The top edge of an open battery bay is a 40 × 40 square steel tube with 4 mm walls, welded under the deck. Back up its outer wall where each end meets the rest of the frame, and bring that area flush with the body's side.

Use the tube's upper outer edge at its end as datum. The tube's outer face is 8 mm inside the body's side, and nothing may stand proud of that. The tube's end butts against the end of a 12 mm side girder, whose outer face is 3 mm inside the body's side. A 2 mm screwed cover lies on the girder and reaches to the tube's end. The deck's underside is level with the tube's top. The bay below is open, but keep within 70 mm down from the deck so a hand can reach the battery's plug at the bay's end. The piece must add at least the section of the wall it covers. Painted frame, indoors; four a year.

The 8 mm step between tube and body side sets the thickness, so a flat 8 mm plate ends flush. I make it 91 long, 2 mm short at each end of a 95 mm place, and 57 high. Its section is 57 × 8 = 456 mm², against 160 for the 40 × 4 wall behind it.

With its top edge against the deck, the plate hangs 17 mm below the tube. That leaves an open inside corner for a fillet weld along the tube's lower edge, and stays inside the 70 mm allowed.

That weld ties the plate only to the tube. Set level with the tube's end, the plate would carry nothing into the side girder and leave no gap to the girder's cover. So it is welded on 2 mm in from the tube's end, and that gap is filled with a butt seam to the girder's end, 5 mm deep and ground flush with the girder's outer face. Between square edges the arc might not reach the seam's root, so the welder first grinds a 5 mm bevel on the outer edge of the girder's end there. The seam's 57 × 5 = 285 mm² still exceeds the wall's 160, and the cover's edge stays 2 mm clear of the plate.

S355 matches the strength of the frame and welds to it without special care. A plain rectangle is laser cut with the other frame plates and fits either end of the bay, so there is no left or right piece to mix up.

The part in build123d (millimetres):

```python
"""Fish plate: x runs along the tube from its end, y up from the plate's lower edge, z inward from the body's side.

The tube's upper outer edge, the datum, lies at y = 57, z = 8.
"""

from build123d import *

FISH = (95, 57, 8)  # the plate's place, from the tube's end
SETBACK = 2  # at each end of that place: the gap for the butt seam to the girder's end
CUT = Mode.SUBTRACT


def rect(x0, x1, y0, y1, r=0, mode=Mode.ADD):
    with Locations(((x0 + x1) / 2, (y0 + y1) / 2)):
        if r:
            RectangleRounded(abs(x1 - x0), abs(y1 - y0), r, mode=mode)
        else:
            Rectangle(abs(x1 - x0), abs(y1 - y0), mode=mode)


def holes(d, points):
    with Locations(*points):
        Circle(d / 2, mode=CUT)


x0 = SETBACK
x1 = FISH[0] - SETBACK
y0 = 0
y1 = FISH[1]
t = FISH[2]
r = 0
drilled = ()

with BuildPart() as plate:
    with BuildSketch():
        rect(x0, x1, y0, y1, r)
        for d, points in drilled:
            holes(d, points)
    extrude(amount=t)

result = plate.part
```
